A rotary evaporator's lift needs a base on at most 450 x 320 mm of bench, 4,000 a year (x right, y forward from the unit's back, z up from the bench). Two 20 mm guide bars, tapped M8, end in it at (-50, 54) and (2, 54), z = 26, with 29.6 N m from a leaning hand; a gas spring's 6 mm cross pin at (0, 86), z = 37.5, presses down with 222 N, and a rope's M4 end at (16, 89) pulls up with 152 N. At z = 25 it meets M5 threads of the column at (-36, 10.5), (67, 10.5), (-36, 99) and (26, 99), of the winch at (32, 54) and (60, 54) and of the ballast at (-40, 21) and (-14, 21), while left of x = -85 a bath leaves 30 mm of height, 10 mm rubber feet included, and 90 mm of depth about y = 190.

Two bars, a spring, a winch and a column must keep their places on one low base. Die casting in A380 gives a 3.5 mm shell with ribs, bosses and a side leg in one piece; the bar sockets are then bored, the other holes drilled, and the part powder coated.

- **Bar sockets:** 29 mm deep. Each takes half of the hand's moment, so the peak pressure is 6 x 14,800 / (20 x 29²) = 5.3 MPa, low for this alloy. An M8 screw from below draws each bar onto a 4.5 mm floor.
- **Side leg:** 73 mm deep, its top 25 mm above the bench. The rubber feet screw to bosses 7 mm up inside the rim. Under the rim they would raise the 22 mm casting to 32 mm, too high for the bath.
- **Spring socket:** a round boss, cross-drilled 6 mm for the pin.
- **Underside:** open, so that the die's core leaves downward and the screw heads lie inside the shell.

The part in CadQuery (millimetres):

```python
"""Foot."""

from math import radians, tan
import cadquery as cq

PITCH = {2.5: 0.45, 3: 0.5, 4: 0.7, 5: 0.8, 6: 1, 8: 1.25}  # ISO metric coarse
FOOT_BOTTOM, FOOT_TOP, FOOT_WALL = 3, 25, 3.5
FOOT_UNDER = FOOT_TOP - FOOT_WALL
FOOT_PLAN = [(-85, -12), (164, -12), (164, 46), (77, 228), (-243, 228), (-243, 155), (-85, 155)]
FOOT_FACET = [(95, 190, FOOT_TOP), (40, 228, FOOT_TOP), (77, 228, 12)]
RIBS_Y, RIB_BOTTOM = (28, 72, 115, 157, 190), 6
RIBS_X = [*[(x, 228) for x in (-190, -140, -83, -50, 47)], (2, RIBS_Y[1]), (95, RIBS_Y[3])]  # x, and the y where it ends
PADS, PAD_HEIGHT = [(-67, 8), (150, 41), (72, 203), (-224, 174), (-224, 210)], 10
BALLAST = (-27, 26)
BALLAST_SCREWS = [(BALLAST[0] + dx, BALLAST[1] - 5) for dx in (-13, 13)]
COLUMN_PORTS = [(-36, 10.5), (67, 10.5), (-36, 99), (26, 99)]
BAR_D = 20
BAR_Y = 54
BAR_BOTTOM = 26
SOCKET_TOP = 55
BARS = [(-50, BAR_Y), (2, BAR_Y)]
STRUT = (0, 86)
STRUT_BOSS = 22
STRUT_LOW = 37.5
WINCH_X = 46
WINCH_Y = 75
BRACKET_SCREWS = [(WINCH_X + dx, WINCH_Y - 21) for dx in (-14, 14)]
ROPE_Y = 89
ROPE_ANCHOR = (16, ROPE_Y)


def rod(start, end, d, draft=0):
    """A round from start, where it is d across, that widens toward end by draft degrees."""
    way = cq.Vector(end) - cq.Vector(start)
    if not draft:
        return cq.Solid.makeCylinder(d / 2, way.Length, cq.Vector(start), way)
    return cq.Solid.makeCone(d / 2, d / 2 + way.Length * tan(radians(draft)), way.Length, cq.Vector(start), way)


def outline(points, radius, inset=0):
    """A polygon, set in by inset, with rounded corners."""
    wire = cq.Wire.makePolygon([cq.Vector(x, y, 0) for x, y in points], close=True)
    if inset:
        wire = wire.offset2D(-inset, "intersection")[0]
    return cq.Sketch().face(wire).vertices().fillet(radius)


def rib(x, y, z, w, h):
    """A bar, w by h at its lower edge z, that widens up to the top of the foot."""
    height = FOOT_TOP - z
    grow = 2 * height * tan(radians(2.5))
    return (
        cq.Workplane("XY", origin=(x, y, z))
        .rect(w, h)
        .workplane(offset=height)
        .rect(w + grow, h + grow)
        .loft(combine=False)
    )


def tapped(m, length):
    """The tool for a tapped hole that goes up from the origin."""
    r, depth = round((m - PITCH[m]) * 20) / 40, length + 2 * PITCH[m]
    return (
        cq.Workplane("XZ")
        .polyline([(0, 0), (m / 2, 0), (m / 2, length), (r, length), (r, depth), (0, depth + 0.6 * r)])
        .close()
        .revolve(360, (0, 0, 0), (0, 1, 0))
    )


def foot_body(inset):
    a, b, c = map(cq.Vector, FOOT_FACET)
    facet = (
        cq.Workplane(cq.Plane(origin=a, normal=(c - a).cross(b - a)))
        .workplane(offset=-inset)
        .rect(200, 200)
        .extrude(50)
    )
    return (
        cq.Workplane("XY", origin=(0, 0, FOOT_BOTTOM))
        .placeSketch(outline(FOOT_PLAN, 3, inset))
        .extrude(FOOT_TOP - FOOT_BOTTOM - inset, taper=2.5 if inset else 1.5)
        .faces(">Z")
        .edges()
        .fillet(1.5)
        .cut(facet)
    )


# ribs, pads and bosses under the foot
ribs = cq.Workplane("XY")
for x, end in RIBS_X:
    ribs = ribs.union(rib(x, end / 2 - 6, RIB_BOTTOM, 2.5, end + 12))
for y in RIBS_Y:
    ribs = ribs.union(rib(-40, y, RIB_BOTTOM, 440, 2.5))
for p in PADS:
    for size in ((15, 2.5), (2.5, 15)):
        ribs = ribs.union(rib(*p, PAD_HEIGHT, *size))
for p in PADS:
    ribs = ribs.union(rod((*p, PAD_HEIGHT), (*p, FOOT_TOP), 8, 2.5))
for p in BARS:
    ribs = ribs.union(rod((*p, RIB_BOTTOM), (*p, FOOT_TOP), 26, 2.5))
for p in BARS:
    ribs = ribs.cut(rod((*p, RIB_BOTTOM), (*p, FOOT_TOP), 21, -2.5))

foot = foot_body(0).cut(foot_body(FOOT_WALL).cut(ribs))

# sockets for the bars
for p in BARS:
    foot = foot.union(rod((*p, SOCKET_TOP), (*p, FOOT_TOP - 1), 27, 1.5))
for p in BARS:
    foot = foot.cut(rod((*p, SOCKET_TOP), (*p, BAR_BOTTOM), BAR_D))

# socket for the gas spring's eye
foot = foot.union(rod((*STRUT, STRUT_LOW + 8), (*STRUT, FOOT_TOP - 1), STRUT_BOSS - 0.5, 1.5))
foot = foot.cut(rod((*STRUT, STRUT_LOW + 8), (*STRUT, FOOT_TOP), 15.5, -2))
foot = foot.cut(rod((STRUT[0] - 12, STRUT[1], STRUT_LOW), (STRUT[0] + 13, STRUT[1], STRUT_LOW), 6))

# screw holes
under = cq.Workplane("XY", origin=(0, 0, FOOT_UNDER))
foot = foot.cut(under.pushPoints(BARS).circle(9 / 2).extrude(6))
foot = foot.cut(under.pushPoints(COLUMN_PORTS + BRACKET_SCREWS + BALLAST_SCREWS).circle(5.5 / 2).extrude(5))
foot = foot.cut(under.pushPoints([ROPE_ANCHOR]).circle(4.5 / 2).extrude(5))
for p in PADS:
    foot = foot.cut(tapped(4, 10.5).translate((*p, PAD_HEIGHT)))

result = foot
```
